An air cylinder swings a set of carton hooks through this lever. It sits on a 20 mm shaft and is locked by a 6 mm pin, 38 mm long, that crosses the shaft at right angles to the lever's line. The cylinder's 12 mm pin stands 65 mm from the shaft, in a fork with a 12.4 mm slot whose cheeks reach 12 mm to either side of the pin. Shutting takes 750 N, which gives 38 N m with the hooks shut, and 49 N m if something stops them midway, where the cylinder stands square to the lever. When the hooks are open, a flat pad 16 mm across must meet the lever before the fork: its face lies 18 mm to one side of the cylinder's pin and slopes 15.5° to the lever's line. The pull there is about 630 N. Cartons are food packs, and 300 levers a year are wanted.

Everything happens in one plane, so a flat laser-cut profile is enough. I take 12 mm stainless plate, which fills the fork's slot with 0.2 mm on each side and needs no paint that would wear off there. Rolled plate can come thicker than the slot, so where it measures over 12.2 mm, the lever's faces are milled to 12 mm.

Round the shaft the lever has a radius of 19 mm, so 9 mm of steel surrounds the bore. The cross pin runs through the middle of the thickness and leaves half of it. The highest torque, 49 N m, pulls there with 49,000 / 29 = 1.7 kN on 54 mm², or 31 MPa. The pin shears at two places with 2.45 kN each, 87 MPa.

On one side the outline swells into a heel. Its flat face is 21 mm long, 18 mm from the cylinder's pin and at 15.5°, so it lands flat on the pad, 6 mm before the fork could touch. The shaft bore and the cross hole are reamed, because play there would show at the hooks' tips.

CAD program (OpenSCAD, mm):

```openscad
// Hook lever.

$fn = 96;
eps = 0.01;

FIT = 0.04;  // goes onto the bore, so that the lever slides onto its shaft

function polar(r, angle) = r * [cos(angle), sin(angle)];
function unit(v) = v / norm(v);

// The arc that rounds the corner at p, between its neighbours.
function arc(before, p, after, r) =
    let (
        back = unit(before - p),
        on = unit(after - p),
        half = acos(back * on) / 2,
        centre = p + unit(back + on) * r / sin(half),
        middle = atan2(-back.y - on.y, -back.x - on.x),
        swing = -sign(cross(back, on)) * (90 - half),
        steps = ceil($fn * abs(swing) / 180)
    )
    [for (i = [0 : steps]) centre + polar(r, middle + swing * (2 * i / steps - 1))];

// A polygon through corners [x, y, radius].
module outline(corners) {
    n = len(corners);
    xy = [for (c = corners) [c.x, c.y]];
    polygon([
        for (k = [0 : n - 1])
            each corners[k][2] > 0
                ? arc(xy[(k + n - 1) % n], xy[k], xy[(k + 1) % n], corners[k][2])
                : [xy[k]]
    ]);
}

NEAR_Y = -278;
SHAFT_D = 20;
SHAFT_Y = NEAR_Y - 28;
SHAFT_Z = -510;
LEVER = 65;
LEVER_DROP = 33;
HOOK_STROKE = 100;
LEVER_AT = polar(LEVER, 180 + LEVER_DROP);  // the cylinder's pin from the shaft with the hooks shut: level, then upward
HOOK_REACH = 258 + HOOK_STROKE;
FOOT_OUT = 45;
FOOT_Z = SHAFT_Z + LEVER_AT.y + sqrt(pow(HOOK_REACH, 2) - pow(NEAR_Y - FOOT_OUT - SHAFT_Y - LEVER_AT.x, 2));
FOOT_SPAN = [NEAR_Y - FOOT_OUT - SHAFT_Y, FOOT_Z - SHAFT_Z];
OPEN_REACH = HOOK_REACH - HOOK_STROKE;
OPEN_ANGLE = atan2(FOOT_SPAN.y, FOOT_SPAN.x)
    + acos((FOOT_SPAN * FOOT_SPAN + pow(LEVER, 2) - pow(OPEN_REACH, 2)) / (2 * norm(FOOT_SPAN) * LEVER));
HEEL = 18;
function heel(up) = [LEVER, 0] + polar(HEEL, -OPEN_ANGLE) + polar(up, 90 - OPEN_ANGLE);

LEVER_T = 12;
BOSS_R = 19;
LEVER_PIN_D = 12;
LEVER_DOWEL = [6, 38];  // diameter, length

module lever_sheet() {
    linear_extrude(LEVER_T) {
        circle(BOSS_R);
        outline([
            [0, -BOSS_R, 0],
            [14, -BOSS_R, 0],
            concat(heel(-12), 10),
            concat(heel(16), 4),
            [LEVER + 12, 12, 11],
            [14, BOSS_R, 0],
            [0, BOSS_R, 0]
        ]);
    }
}

difference() {
    lever_sheet();

    // shaft
    translate([0, 0, -eps])
        cylinder(d = SHAFT_D + FIT, h = LEVER_T + 2 * eps);

    // cylinder's pin
    translate([LEVER, 0, -eps])
        cylinder(d = LEVER_PIN_D + 0.1, h = LEVER_T + 2 * eps);

    // dowel, across the shaft
    translate([0, 0, LEVER_T / 2])
        rotate([90, 0, 0])
            cylinder(d = LEVER_DOWEL[0], h = LEVER_DOWEL[1] + 2 * eps, center = true);
}
```
